- Moving table of a slide. It carries either a positioner column or a robot pedestal; one part must serve both.
- Datum: centre of the top face; x along the slide.
- Four guide blocks below at x = ±145, y = ±310, each with M8 threads at ±20, ±20.
- Screw-nut bracket below: M10 threads at x = ±16, y = ±50.
- Column: M16 at ±163, ±165. Pedestal: M16 at x = -110, 0, 110, y = ±180. Both have flat feet, located by 10 mm dowels at (100, 100) and (-100, -100).
- Shields below: M10 at x = ±125 and ±185, y = ±380.
- Chain bracket on top: M8 at x = ±22, y = 352.
- End buffers, 40 across, strike at y = ±310, centred 12.5 below the top.
- Worst load: 2.7 kN along x, 1,035 above the top.
- 60 a year.

One plate with both bolt patterns means one drawing and one jig for all slides. It is S235, plasma-cut to 460 × 780, then faced on both sides to 25 mm, because the guide blocks and the column's foot both need a flat seat.

The push on the column makes 2.8 kN m, or 4.3 kN at each M16 screw. The guide blocks stand 145 mm further out, so half the plate's length sees 4,300 × 145 = 0.62 kN m. At 25 mm that is about 28 MPa across a screw hole. The thickness also gives the M16 threads 1.5 diameters.

The nut bracket's screws lie under the column's foot, so their heads are sunk 11 mm. Those of the guide blocks are sunk 9 mm. The buffers meet the middle of the plate's edge.

The part in build123d (millimetres):

```python
"""Carriage."""

import math
from collections import namedtuple
from build123d import *

X, Y, Z, O = Vector(1, 0, 0), Vector(0, 1, 0), Vector(0, 0, 1), Vector(0, 0, 0)
V, CUT, BOTH = Vector, Mode.SUBTRACT, (-1, 1)
PITCH = {3: 0.5, 4: 0.7, 5: 0.8, 6: 1, 8: 1.25, 10: 1.5, 12: 1.75, 16: 2}  # ISO 261, coarse
CLEAR = {3: 3.4, 4: 4.5, 5: 5.5, 6: 6.6, 8: 9, 10: 11, 12: 13.5, 16: 18}  # ISO 273, medium; M16 is 0.5 wider than its 17.5
HEAD = {3: 5.5, 4: 7, 5: 8.5, 6: 10, 8: 13, 10: 16, 12: 18, 16: 24}  # ISO 4762
DRILL_POINT = 118
EDGE_BREAK = 0.3  # on cut edges that a hand or a cable meets; it is left undrawn on holes, castings and tumbled pieces
Dowel = namedtuple("Dowel", "name d length pressed head land", defaults=(0, 0))  # pressed: the length that is pressed in; head and land: of a diamond pin
LARGE_DOWEL = Dowel("Large dowel", 10, 30, 16)
DOWEL_PRESS = 0.01
BEAM_Y = 310
GUIDE_X = 145
GUIDE_HOLES = 20
CARRIAGE = (460, 780, 25)
SIDE_PLATE, SIDE_X, SIDE_HOLES = (100, 20, 110), 155, 30


def seat(at=O, way=Z):
    """A place at a point, with its z along a way."""
    return Plane(V(at), x_dir=Y if abs(way.X) > 0.5 else X, z_dir=way).location


def grid(xs, ys, zs):
    each = lambda v: v if isinstance(v, (tuple, list, range)) else (v,)
    return [V(x, y, z) for x in each(xs) for y in each(ys) for z in each(zs)]


def pair(half, middle=0):
    return (middle - half, middle + half)


Hole = namedtuple("Hole", "kind at way d depth through pitch")
HOLE_TABLE = []  # the holes of the pieces built so far, as on a drawing's hole table


def sink(kind, points, way, d, depth, through, profile, pitch=0):
    """Cuts a hole of that profile at each point; way points out of the face."""
    section = Face(Wire.make_polygon([(r, 0, z) for r, z in profile]))
    tool = Solid.revolve(section, 360, Axis.Z)
    add([tool.moved(seat(p, way)) for p in points], mode=CUT)
    HOLE_TABLE.extend(Hole(kind, V(p), way, d, depth, through, pitch) for p in points)


def drilled(points, way, d, depth):
    sink("drill", points, way, d, depth, True, [(0, 0), (d / 2, 0), (d / 2, -depth), (0, -depth)])


def first_drill(d, pitch=0):
    """The drill that goes before a tap, or before a reamer."""
    return round(d - (pitch or (0.2 if d < 13 else 0.5)) + 0.01, 1)


def drill_point(d):
    return d / 2 / math.tan(math.radians(DRILL_POINT / 2))


def run_out(pitch=0):
    """How much deeper that drill goes."""
    return 3 * pitch or 0.5


def sized(kind, points, way, d, depth, through, pitch=0):
    r, end = first_drill(d, pitch) / 2, depth + run_out(pitch)
    floor = [(0, -depth)] if through else [(r, -depth), (r, -end), (0, -end - drill_point(2 * r))]
    sink(kind, points, way, d, depth, through, [(0, 0), (d / 2, 0), (d / 2, -depth), *floor], pitch)


def tapped(points, way, m, depth, through=False, pitch=None):
    sized("tap", points, way, m, depth, through, pitch or PITCH[m])


def reamed(points, way, d, depth, through=False):
    sized("ream", points, way, d, depth, through)


def recessed(points, way, d, depth):
    sink("recess", points, way, d, depth, False, [(0, 0), (d / 2, 0), (d / 2, -depth), (0, -depth)])


def counterbored(points, way, m, depth, sunk):
    drilled(points, way, CLEAR[m], depth)
    recessed(points, way, HEAD[m] + 2, sunk)


def dowel_seats(points, way, pin, through=0):
    """Holes that dowels are pressed into; a pin with a head stops on its shoulder, clear of the floor."""
    reamed(points, way, pin.d - DOWEL_PRESS, through or pin.pressed + (0.5 if pin.head else 0), bool(through))


def prism(corners, plane, z0, z1, r=0, mode=Mode.ADD):
    with BuildSketch(plane.offset(z0)) as outline:
        Polygon(*corners, align=None)
        if r:
            fillet(outline.vertices(), r)
    extrude(outline.sketch, z1 - z0, dir=plane.z_dir, mode=mode)


def block(xs, ys, zs, r=0, plane=Plane.XY, mode=Mode.ADD):
    prism([(xs[0], ys[0]), (xs[1], ys[0]), (xs[1], ys[1]), (xs[0], ys[1])], plane, *zs, r, mode)


def dress(t):
    """Breaks the cut edges on both sides of a blank of that thickness; the shop does it with a flap disc, before it bends, welds or coats."""
    sharp = lambda e, a, b: a.normal_at(e @ 0.5).dot(b.normal_at(e @ 0.5)) < 0.5
    chamfer([e for e in edges() if abs(e.length - t) > 0.01 and sharp(e, *(f for f in faces() if e in f.edges()))], EDGE_BREAK)


GUIDE_PLACES = grid(pair(GUIDE_X), pair(BEAM_Y), 0)
GUIDE_SCREWS = grid(pair(GUIDE_HOLES), pair(GUIDE_HOLES), 0)
CARRIAGE_SCREWS = [g + h for g in GUIDE_PLACES for h in GUIDE_SCREWS]
NUT_BRACKET_SCREWS = grid(pair(16), pair(50), 0)
SIDE_PLACES = grid(pair(SIDE_X), pair((CARRIAGE[1] - SIDE_PLATE[1]) / 2), 0)
SIDE_SCREWS = [s + X * x for s in SIDE_PLACES for x in pair(SIDE_HOLES)]
CHAIN_BRACKET_SCREWS = grid(pair(22), 352, 0)
COLUMN_BOLTS, PEDESTAL_BOLTS = grid(pair(163), pair(165), 0), grid((-110, 0, 110), pair(180), 0)
COLUMN_DOWELS = [V(s * 100, s * 100, 0) for s in BOTH]  # inside the tube
GUIDE_SUNK, NUT_SUNK = 9, 11

with BuildPart() as p:
    length, width, t = CARRIAGE
    block(pair(length / 2), pair(width / 2), (-t, 0), 4)
    dress(t)
    counterbored(CARRIAGE_SCREWS, Z, 8, t, GUIDE_SUNK)
    counterbored(NUT_BRACKET_SCREWS, Z, 10, t, NUT_SUNK)
    drilled(SIDE_SCREWS, Z, CLEAR[10], t)
    tapped(COLUMN_BOLTS + PEDESTAL_BOLTS, Z, 16, t, through=True)
    tapped(CHAIN_BRACKET_SCREWS, Z, 8, t, through=True)
    dowel_seats(COLUMN_DOWELS, Z, LARGE_DOWEL, t)

result = p.part
```
